The code disc of an 18-bit encoder turns on this spindle, at up to 4,000 r/min. Datum: its end toward the motor, on the axis; z away from the motor, in mm.

A coupling hub with an 8 mm bore is pressed on from z 0 to 5. Two ball bearings of 10 mm bore follow, from z 5 to 11 and from 14 to 20. The far one goes on first and is pressed; the near one is slid on later. A 16 N preload pushes the far inner ring away from the motor. That ring is 13.8 across.

The glass disc has a 12 mm bore, is 1 thick and lies with its underside at z 23. It is centred under a microscope and bonded. Its track is 17.6 from the axis, and a lamp reaches in to 15.2 from the axis below it. A magnet, 6 × 2.5 and magnetised across, must end flush with the disc's top and be sensed from there. 10,000 a year.

Runout here is read as angle, so the spindle is turned, with the hub's seat, the bearing journals and the table's rim cut in one chucking. Stainless 303 cuts freely, doesn't rust, and is practically non-magnetic, so it doesn't short the magnet's field.

The diameters step up from the motor's end: 8.02 mm for the hub's press fit, 9.99 for the bearing that slides, and 10.005 for the one that is pressed. A 13.4 mm shoulder at z 20 takes the preload and stays within the inner ring.

The disc lies on a table 24 mm across and 2 mm thick, which stays 3.2 mm clear of the lamp. The spigot in its bore is 11.8 mm: 0.1 mm all round lets the disc be moved until its track runs true, then bonded. The magnet sits in a 6.1 mm hole, 2.5 mm deep, in the end.

The part in FreeCAD (millimetres):

```python
"""Encoder spindle."""

import FreeCAD as App
import Part
from FreeCAD import Vector

FLANGE_T = 16.5
FRAME_L = 56
REAR_Z = FLANGE_T + FRAME_L
REAR_L = 32
BEARING_FIT = 0.01  # the sliding journal is this much under the bearing's bore, the pressed one half as much over it
STUB_D, STUB_Z = 8, 93.5
HUB_T = 4
HUB_NOSE_D = 13.4
HUB_NOSE_H = 1
HUB_FIT = 0.02
HUB_L = HUB_T + HUB_NOSE_H
SLIDER_T = 2
SLIDER_FLOAT = 0.5
SLIDER_Z = STUB_Z + HUB_L + SLIDER_FLOAT
SPINDLE_Z = SLIDER_Z + SLIDER_T + SLIDER_FLOAT
BASE_Z = REAR_Z + REAR_L
SPINDLE_BEARING, SPINDLE_BEARING_GAP = (10, 22, 6), 2  # 6900
SPINDLE_WASHER_FITTED = 1
BASE_HUB_FROM = SPINDLE_Z + HUB_L - BASE_Z
NEAR_SHOULDER = BASE_HUB_FROM + SPINDLE_BEARING[2]
FAR_SHOULDER = NEAR_SHOULDER + SPINDLE_BEARING_GAP
BASE_HUB_TO = FAR_SHOULDER + SPINDLE_WASHER_FITTED + SPINDLE_BEARING[2]
TABLE_D = 24
TABLE_T = 2
DISC_BORE = 12
DISC_T = 1
DISC_Z = BASE_Z + BASE_HUB_TO + HUB_NOSE_H + TABLE_T
TURN_MAGNET, TURN_MAGNET_SEAT_D = (6, 2.5), 6.1  # in the spindle's end, sensed from the disc's top side


def section(points):
    """A half section to revolve about Z, from (diameter, z)."""
    corners = [Vector(d / 2, 0, z) for d, z in points]
    return Part.Face(Part.makePolygon(corners + corners[:1]))


def filled(contour):
    """The half section between a contour and the axis."""
    return section([(0, contour[0][1]), *contour, (0, contour[-1][1])])


SEAT_L = SPINDLE_BEARING[2]
SPINDLE_SHOULDER = BASE_Z + BASE_HUB_TO - SPINDLE_Z
TABLE_Z = DISC_Z - SPINDLE_Z
SPINDLE_D, SLIDING_D = SPINDLE_BEARING[0] + BEARING_FIT / 2, SPINDLE_BEARING[0] - BEARING_FIT
SPINDLE_STEM = [(STUB_D + HUB_FIT - 0.8, 0), (STUB_D + HUB_FIT, 0.4), (STUB_D + HUB_FIT, HUB_L), (SLIDING_D - 0.8, HUB_L), (SLIDING_D, HUB_L + 0.4),
                (SLIDING_D, SPINDLE_SHOULDER - SEAT_L - 1), (SPINDLE_D, SPINDLE_SHOULDER - SEAT_L), (SPINDLE_D, SPINDLE_SHOULDER), (HUB_NOSE_D, SPINDLE_SHOULDER), (HUB_NOSE_D, TABLE_Z - TABLE_T), (TABLE_D, TABLE_Z - TABLE_T)]
SPINDLE_HEAD = [(TABLE_D, TABLE_Z), (DISC_BORE - 0.2, TABLE_Z), (DISC_BORE - 0.2, TABLE_Z + DISC_T)]

spindle = filled(SPINDLE_STEM + SPINDLE_HEAD).revolve(Vector(0, 0, 0), Vector(0, 0, 1), 360)
magnet_seat = Part.makeCylinder(TURN_MAGNET_SEAT_D / 2, TURN_MAGNET[1] + 1, Vector(0, 0, TABLE_Z + DISC_T - TURN_MAGNET[1]))
spindle = spindle.cut(magnet_seat)

result = spindle
Part.show(result)
```
